- Job: hold the shaft, bearings and optics of a servo motor's encoder true to the motor's axis.
- Datum: centre of the front joint, z rearward, angles from x.
- In front: a 72 mm spigot, 4.5 long, with tapped M4 holes on a 96 circle at 11, 131 and 251°. A 14 mm coupling turns inside, up to z = 4.1.
- Encoder shaft: 8 mm, in two bearings 8 x 16 x 5 with a 5 mm spacer between their outer rings; the rear bearing ends at z = 23.5.
- Optics, on a plane at z = 23.5: a ring 64 across with M2.5 screws on a 58 circle at 0, 120 and 240°, and a detector board with M2 screws at (-7, -25) and (4, -26).
- Behind: a cap with a 72 mm socket, joint at z = 19, M3 screws on a 92 circle at 56, 146, 236 and 326°.
- Sealed to IP67, near 90 °C, 3,000 rpm, light loads.
- 6,000 a year.

Everything here hangs on one axis, so both bearings share one bore, finished in a single cut. It is 16.02 mm across and runs from z = 8.5 to 23.5, the length of two bearings and their spacer. The 0.02 mm of play is for the bonding film. The bore sits in a central hub that starts at z = 6.5, which leaves 2.4 mm to the coupling.

I die-cast the base in A380, since it has thin walls, lugs and a deep ring-shaped room round the hub, and then turn it from both sides. The front becomes a 72 mm socket with a lead-in for the neighbour's O-ring. The rear becomes a 72 mm spigot with its own groove, and the spigot's end is the flat deck for the optics.

The three mounting ears are 17.5 mm long and drilled through. The four cap lugs are tapped. Two cored holes lighten the solid corners of the block on the upper side.

CAD program (build123d, mm):

```python
"""Encoder base."""

from functools import cache
from math import cos, radians, sin, tan
from build123d import *

STOCK = 0.5
DRAFT = 1
CORE_DRAFT = 2
LEAD = 0.5  # lead-in chamfers
ENCODER_REACH = 54
SPIGOT_L, SPIGOT_PLAY, SPIGOT_EDGE, SOCKET_L, SOCKET_LEAD = 4.5, 0.02, 0.3, 4.7, 1.3
GLAND_DEPTH = 1.2
GLAND_W = 2
GLAND_AT = 1.6
PITCH = {2: 0.4, 2.5: 0.45, 3: 0.5, 4: 0.7, 5: 0.8, 6: 1, 8: 1.25}
CLEAR = {2: 2.4, 2.5: 2.9, 3: 3.4, 4: 4.5, 5: 5.5, 6: 6.6, 8: 9}
ENCODER_BASE_L, ENCODER_D, BLOCK_W, BLOCK_H, LUG_R, EAR_L = 19, 81, 53, 41.5, 4.5, 17.5
ENCODER_PCD, ENCODER_ANGLES, CAP_PCD, CAP_ANGLES = 96, (11, 131, 251), 92, (56, 146, 236, 326)
REGISTER_D, CAP_THREAD, BLOCK_CORE_D, BLOCK_CORES = 72, 7.5, 5.5, ((-23.5, 35.5), (21, 36.5))
SMALL_BEARING_OD = 16
SMALL_BEARING_W = 5
BOND_PLAY = 0.02
BEARING_SPACER_L = 5
DUST_RING_PCD = 58
DUST_RING_ANGLES = (0, 120, 240)
DUST_RING_THREAD = 5.2
DETECTOR_SCREWS = ((-7, -25), (4, -26))
DETECTOR_THREAD = 3.7
DECK_Z = ENCODER_BASE_L + SPIGOT_L
ON_FLOOR, UNDER = (Align.CENTER, Align.CENTER, Align.MIN), (Align.CENTER, Align.CENTER, Align.MAX)


def turned_by(x, y, angle):
    a = radians(angle)
    return x * cos(a) - y * sin(a), x * sin(a) + y * cos(a)


def on_circle(pcd, angles):
    return [turned_by(pcd / 2, 0, a) for a in angles]


def lean(depth, angle=CORE_DRAFT):
    return depth * tan(radians(angle))


def spigot(d, face, way, inside_d, reach, length=SPIGOT_L):
    """Contour of a spigot that stands out of a joint face, and of that face."""
    r, tip = (d - SPIGOT_PLAY) / 2, face + way * length
    return [(inside_d / 2 - 1, tip), (r - SPIGOT_EDGE, tip), (r, tip - way * SPIGOT_EDGE), (r, face), (reach, face)]


def socket(d, face, way):
    """Contour of the mouth that takes a spigot, with a lead-in of 21 degrees for its O-ring."""
    return [(d / 2 + LEAD, face), (d / 2, face + way * SOCKET_LEAD), (d / 2, face + way * SOCKET_L)]


SMALL_SEAT_R = (SMALL_BEARING_OD + BOND_PLAY) / 2
ENCODER_SOCKET = [*socket(REGISTER_D, 0, 1), (REGISTER_D / 2 - 1.5, SOCKET_L + 1.5)]
ENCODER_DECK = spigot(REGISTER_D, ENCODER_BASE_L, 1, SMALL_BEARING_OD - 2, ENCODER_REACH)
ENCODER_BEARING_FLOOR = DECK_Z - 2 * SMALL_BEARING_W - BEARING_SPACER_L
ENCODER_HUB_Z = ENCODER_BEARING_FLOOR - 2
ENCODER_BEARING_SEAT = [(SMALL_SEAT_R + 0.3, DECK_Z), (SMALL_SEAT_R, DECK_Z - 0.3), (SMALL_SEAT_R, ENCODER_BEARING_FLOOR),
                        (SMALL_SEAT_R - 1, ENCODER_BEARING_FLOOR), (SMALL_SEAT_R - 1, ENCODER_BEARING_FLOOR - 3)]


def revolved(points, mode=Mode.ADD, rounds=(), radius=1.5):
    """A section turned about Z; rounds are the numbers of its filleted corners."""
    with BuildSketch(Plane.XZ) as section:
        Polygon(*points, align=None)
        if rounds:
            fillet([section.vertices().sort_by_distance((*points[k], 0))[0] for k in rounds], radius)
    revolve(section.sketch, Axis.Z, mode=mode)


def turn_off(contour, way):
    """Takes away what lies beyond an outside contour, toward +Z (way 1) or -Z (way -1)."""
    clear = contour[0][1] + 2 * way
    revolved([*contour, (contour[-1][0], clear), (contour[0][0], clear)], Mode.SUBTRACT)


def bore_out(contour, way):
    """Takes away what lies inside a contour that opens toward +Z (way 1) or -Z (way -1)."""
    clear = contour[0][1] + way
    revolved([*contour, (0, contour[-1][1]), (0, clear), (contour[0][0], clear)], Mode.SUBTRACT)


def groove(outside, inside, start, width):
    revolved([(inside / 2, start), (outside / 2, start), (outside / 2, start + width), (inside / 2, start + width)], Mode.SUBTRACT)


def gland(d, face, way):
    """The groove of a spigot's O-ring."""
    groove(d + 1, d - 2 * GLAND_DEPTH, face + way * GLAND_AT - GLAND_W / 2, GLAND_W)


def drafted(sketch, start, end, angle=DRAFT, mode=Mode.ADD):
    """An outline at the height start, narrowing toward the height end."""
    for face in sketch.faces():
        face = face if face.normal_at().Z * (end - start) > 0 else -face
        extrude(Pos(0, 0, start) * face, abs(end - start), taper=angle, mode=mode)


def pins(places, d, start, end, angle=CORE_DRAFT, mode=Mode.SUBTRACT):
    """Cored holes or bosses, d across at the height start and narrowing toward end."""
    radii = (d / 2, d / 2 - lean(abs(end - start), angle))
    with Locations(*[(x, y, min(start, end)) for x, y in places]):
        Cone(*radii[::1 if end > start else -1], abs(end - start), align=ON_FLOOR, mode=mode)


def drill(plane, places, d, depth):
    """Holes that go down from a plane."""
    with Locations(*[plane.location * Pos(x, y) for x, y in places]):
        Cylinder(d / 2, depth, align=UNDER, mode=Mode.SUBTRACT)


def tap_drill_depth(size, depth):
    return depth + 2 * PITCH[size]


def tap(plane, places, size, depth):
    """Blind tapped holes, with the tap drill's run-out."""
    drill(plane, places, size, depth)
    drill(plane, places, size - PITCH[size], tap_drill_depth(size, depth))


def rear_face(z):
    return Plane.XY.offset(z)


def encoder_outline():
    with BuildSketch() as outline:
        Circle(ENCODER_D / 2)
        RectangleRounded(BLOCK_W, BLOCK_H, 2, align=(Align.CENTER, Align.MIN))
    return outline.sketch


def lugs(pcd, angles):
    with BuildSketch() as ears:
        with Locations(*[Rot(0, 0, a) * Pos(pcd / 2 - 5, 0) for a in angles]):
            SlotCenterToCenter(10, 2 * LUG_R)
    return ears.sketch


@cache
def encoder_base_casting():
    room, deck, bore = REGISTER_D / 2 - 0.4, DECK_Z + STOCK, SMALL_BEARING_OD / 2 - 0.3
    step, roof, hub = ENCODER_BASE_L - 3.5, DECK_Z - 5, ENCODER_HUB_Z
    with BuildSketch() as ears:
        add(lugs(ENCODER_PCD, ENCODER_ANGLES))
        with Locations(on_circle(ENCODER_PCD, ENCODER_ANGLES)[1]):
            Rectangle(2 * LUG_R, 2 * LUG_R, align=(Align.MIN, Align.CENTER))  # joins this ear to the block
    with BuildPart() as casting:
        drafted(encoder_outline(), -STOCK, ENCODER_BASE_L + STOCK)
        drafted(lugs(CAP_PCD, CAP_ANGLES), -STOCK, ENCODER_BASE_L + STOCK)
        drafted(ears.sketch, -STOCK, EAR_L)
        pins(BLOCK_CORES, BLOCK_CORE_D, -STOCK, EAR_L - 2)
        revolved([(0, ENCODER_BASE_L), (REGISTER_D / 2 + 0.7, ENCODER_BASE_L), (REGISTER_D / 2 + STOCK, deck), (0, deck)])
        # the coupling's room, round the hub of the bearings
        revolved([(0, -STOCK), (room, -STOCK), (room - 0.6, step), (25, step), (22, roof), (12.5, roof), (12, hub), (0, hub)], Mode.SUBTRACT, (2, 3, 4, 5))
        revolved([(0, deck), (bore, deck), (bore - 0.5, ENCODER_BEARING_FLOOR + STOCK), (bore - 1, ENCODER_BEARING_FLOOR + STOCK), (bore - 1.3, hub), (0, hub)], Mode.SUBTRACT)
    return casting.part


with BuildPart() as base:
    add(encoder_base_casting())
    split(bisect_by=Plane.XY, keep=Keep.TOP)
    turn_off(ENCODER_DECK, 1)
    gland(REGISTER_D, ENCODER_BASE_L, 1)
    bore_out(ENCODER_SOCKET, -1)
    bore_out(ENCODER_BEARING_SEAT, 1)
    drill(rear_face(EAR_L), on_circle(ENCODER_PCD, ENCODER_ANGLES), CLEAR[4], EAR_L)
    tap(rear_face(ENCODER_BASE_L), on_circle(CAP_PCD, CAP_ANGLES), 3, CAP_THREAD)
    tap(rear_face(DECK_Z), on_circle(DUST_RING_PCD, DUST_RING_ANGLES), 2.5, DUST_RING_THREAD)
    tap(rear_face(DECK_Z), DETECTOR_SCREWS, 2, DETECTOR_THREAD)

result = base.part
```
